Backbone of a tank crawler's right side. Coordinates (y rearward, z above floor) in mm.

1. Crossmembers at y -118, 142, 500, z 190: 8 mm dowel, M8 screws 20 above and below.
2. Drive: 60 spigot at (402, 105), six M6 on 80 circle. Gearbox: four M6 on 66 circle round (415, 250). Both turned 5°. Motor saddles, M5: (264, 188), (262, 171), (-90, 219), (-91, 202).
3. Idler axle, 16 mm, slides 24 about (-378, 105).
4. M6: rollers y -168, -48, 72, 192, z 57.3; stays (-258, 165), (290, 165); tensioner (-258, 94), (-258, 116); crossbar (-489, 130), (-489, 168).
5. Frame pivot, 16 mm, (-425, 272); stop screw head, 13 mm, at radius 52, swings 135°, from 45° below rearward to straight up.
6. Shackle hole, 18 mm, (-280, 290); earth M5 (495, 258).
7. A scanner passes 2 mm inboard.
8. Magnet pull: 1.8 kN per front crossmember.
9. Fuel, water. Five yearly.

Everything on this side bolts to one plane, so a flat plate of 5 mm 316 is the simplest frame. It is laser-cut; dowel holes and pivot are reamed afterwards, because they set the hull's alignment. The magnet's pull bears on a dowel with 1,800 / (8 × 5) = 45 MPa.

Two crossmembers get round dowel holes of 8.03 mm. The front one gets a slot, 11 × 8.2 mm, which only keeps the plate from turning and lets small errors in length pass.

The roller screws are countersunk from the inner face, so no head stands in the scanner's way. The frame's stop is an arc slot 14 mm wide, whose ends catch the screw's head; no extra stop pieces are needed. The plate rises to 346 mm at the front to carry pivot and shackle, and drops to 233 mm in the middle. Seven rounded windows take out weight between the joints.

The part in build123d (millimetres):

```python
"""Right side plate, drawn flat: x is the brief's y, and y its z. z = 0 is the outer face, z = PLATE the inner one."""

import math
from build123d import *

CLEAR = {3: 3.4, 4: 4.5, 5: 5.5, 6: 6.6, 8: 9, 10: 11}  # clearance holes, ISO 273 medium
CAP_HEAD = {3: (5.5, 3, 2.5), 4: (7, 4, 3), 5: (8.5, 5, 4), 6: (10, 6, 5), 8: (13, 8, 6), 10: (16, 10, 8)}  # ISO 4762: head, height, key
SUNK_HEAD = 2.24  # ISO 10642: head over thread diameter
DOWEL_SLIP = 8.03
DOWEL_SLOT = (11, 8.2)  # long, wide
PLATE = 5
SIDE_FRONT = [(330, 233, 8), (-225, 233, 8), (-250, 300, 20), (-340, 346, 20), (-442, 346, 8), (-442, 220, 10), (-502, 172, 8), (-502, 15, 90), (525, 15, 105)]  # y, z, corner radius
RIGHT_EAR = [(525, 265, 10), (480, 295, 10), (330, 295, 8)]
SIDE_WINDOWS = [(35, 143, 130, 130), (-190, 150, 80, 110), (215, 125, 100, 70), (-332, 172, 90, 70), (-315, 55, 110, 44), (-440, 165, 56, 56), (475, 115, 40, 70)]  # y, z, length, height
WINDOW_R = 18
BRIDLE_AT = (-280, 290)  # a second line, shackled to both ears, swings the hanging crawler level before it lands
BRIDLE_D = 18
MID_Y = 12  # midway between the axles
BEAM_Z = 190
BEAM_SCREWS = 20  # above and below the dowel
SCANNER_HALF = 130  # from the middle to each of the scanner's crossmembers
BEAM_YS = (MID_Y - SCANNER_HALF, MID_Y + SCANNER_HALF, 500)
BOND_RIGHT = (495, 258)  # y, z of the bonding lead's screw, on the inner face
WHEELBASE = 780
AXLE_Z = 105
LAND_R = 87.7  # inside of the belt, between its teeth
TOOTH_H = 5
SPROCKET_Y = MID_Y + WHEELBASE / 2
IDLER_Y = MID_Y - WHEELBASE / 2
IDLER_D = 2 * (LAND_R - TOOTH_H)
ROLLER_D = 70
ROLLER_PITCH = 120
ROLLERS = [(MID_Y + ROLLER_PITCH * (k - 1.5), AXLE_Z - IDLER_D / 2 + ROLLER_D / 2) for k in range(4)]
TENSION_Y = -258
TENSION_SCREWS = 11
TAKE_UP = 24  # travel of the idler
AXLE_END = 16  # diameter where it slides in the side plate
STAYS = [(TENSION_Y, 165), (290, 165)]  # bare pins under the upper run
TILT = 5  # the motor tubes rise toward the front
MODULE = 2
TEETH = (66, 29, 22)  # output gear, middle gear, pinion
MIDDLE_AT = MODULE * (TEETH[0] + TEETH[1]) / 2
PINION_AT = MIDDLE_AT + MODULE * (TEETH[1] + TEETH[2]) / 2
BEVEL = 80  # cube of the bevel gearbox
BEVEL_CIRCLE = 66
BARREL_PILOT = 60
BARREL_CIRCLE = 80
SADDLES = (105, 460)  # places along the tube
SADDLE_SCREWS = (75, 92)  # below its axis
CROSSBAR_SCREWS = [(-489, 130), (-489, 168)]  # y, z
PIVOT_Y = -425
PIVOT_Z = 272
FOLD_RANGE = (-45, 90)  # it gives way backward when it strikes something
LOCK_R = 52  # from the pivot to the stop screw
LOCK_SLOT = 14  # wide
PIVOT_BUSH = 16
DOWN = (Align.CENTER, Align.CENTER, Align.MAX)
CUT = Mode.SUBTRACT
Z = Vector(0, 0, 1)


def polar(r, angle, centre=(0, 0)):
    return centre[0] + r * math.cos(math.radians(angle)), centre[1] + r * math.sin(math.radians(angle))


def circle_of(d, count, start=45, centre=(0, 0)):
    return [polar(d / 2, start + 360 * k / count, centre) for k in range(count)]


def on(z, points):
    return [(x, y, z) for x, y in points]


def outline(points):
    """A closed outline; a third number rounds that corner."""
    with BuildSketch() as sketch:
        Polygon(*[p[:2] for p in points], align=None)
        for p in points:
            if len(p) > 2:
                fillet(sketch.vertices().sort_by_distance((*p[:2], 0))[0], p[2])
    return sketch.sketch


def holes(points, way, d, depth):
    """Holes that start at points, on a face that looks along way."""
    with Locations(*[Plane(p, z_dir=way) for p in points]):
        Cylinder(d / 2, depth, align=DOWN, mode=CUT)


def sunk_holes(points, way, thread, depth):
    holes(points, way, CLEAR[thread], depth)
    with Locations(*[Plane(p, z_dir=way) for p in points]):
        Cone(CLEAR[thread] / 2, SUNK_HEAD * thread / 2, (SUNK_HEAD * thread - CLEAR[thread]) / 2, align=DOWN, mode=CUT)


def on_drive(points):
    """From the drive's own plane, whose origin is the sprocket's axis, to the side plate's."""
    return [(SPROCKET_Y + (v := Vector(p).rotate(Axis.Z, -TILT)).X, AXLE_Z + v.Y) for p in points]


BARREL_SCREWS = circle_of(BARREL_CIRCLE, 6, 30)
BEVEL_SCREWS = circle_of(BEVEL_CIRCLE, 4, centre=(0, PINION_AT))
SADDLE_HOLES = on_drive([(-BEVEL / 2 - at, PINION_AT - drop) for at in SADDLES for drop in SADDLE_SCREWS])
TENSION_HOLES = [(TENSION_Y, AXLE_Z + s * TENSION_SCREWS) for s in (1, -1)]
BEAM_HOLES = [(y, BEAM_Z + s * BEAM_SCREWS) for y in BEAM_YS for s in (1, -1)]
ear = RIGHT_EAR
bond = BOND_RIGHT
inner = PLATE
posts = ()

spare = math.degrees((LOCK_SLOT - CAP_HEAD[8][0]) / 2 / LOCK_R)
with BuildPart() as plate:
    with BuildSketch():
        add(outline(SIDE_FRONT + ear))
        for y, z, length, height in SIDE_WINDOWS:
            with Locations((y, z)):
                RectangleRounded(length, height, WINDOW_R, mode=CUT)
        with Locations((IDLER_Y, AXLE_Z)):
            SlotCenterToCenter(TAKE_UP, AXLE_END + 0.3, mode=CUT)
        with Locations((BEAM_YS[0], BEAM_Z)):  # the middle dowel locates the plate; this one only keeps it from turning
            SlotOverall(*DOWEL_SLOT, mode=CUT)
        # the head of the frame's stop screw runs here; the slot's ends are its stops
        SlotArc(CenterArc((PIVOT_Y, PIVOT_Z), LOCK_R, FOLD_RANGE[0] + spare, FOLD_RANGE[1] - FOLD_RANGE[0] - 2 * spare, mode=Mode.PRIVATE), LOCK_SLOT, mode=CUT)
    extrude(amount=PLATE)
    holes(on(PLATE, [(SPROCKET_Y, AXLE_Z)]), Z, BARREL_PILOT + 0.3, PLATE)
    holes(on(PLATE, on_drive(BARREL_SCREWS + BEVEL_SCREWS) + STAYS + TENSION_HOLES + CROSSBAR_SCREWS + list(posts)), Z, CLEAR[6], PLATE)
    sunk_holes(on(inner, ROLLERS), Z if inner else -Z, 6, PLATE)
    holes(on(PLATE, SADDLE_HOLES), Z, CLEAR[5], PLATE)
    holes(on(PLATE, BEAM_HOLES), Z, CLEAR[8], PLATE)
    holes(on(PLATE, [(y, BEAM_Z) for y in BEAM_YS[1:]]), Z, DOWEL_SLIP, PLATE)
    holes(on(PLATE, [BRIDLE_AT]), Z, BRIDLE_D, PLATE)
    holes(on(PLATE, [(PIVOT_Y, PIVOT_Z)]), Z, PIVOT_BUSH, PLATE)
    holes(on(PLATE, [bond]), Z, 5, PLATE)

result = plate.part
```
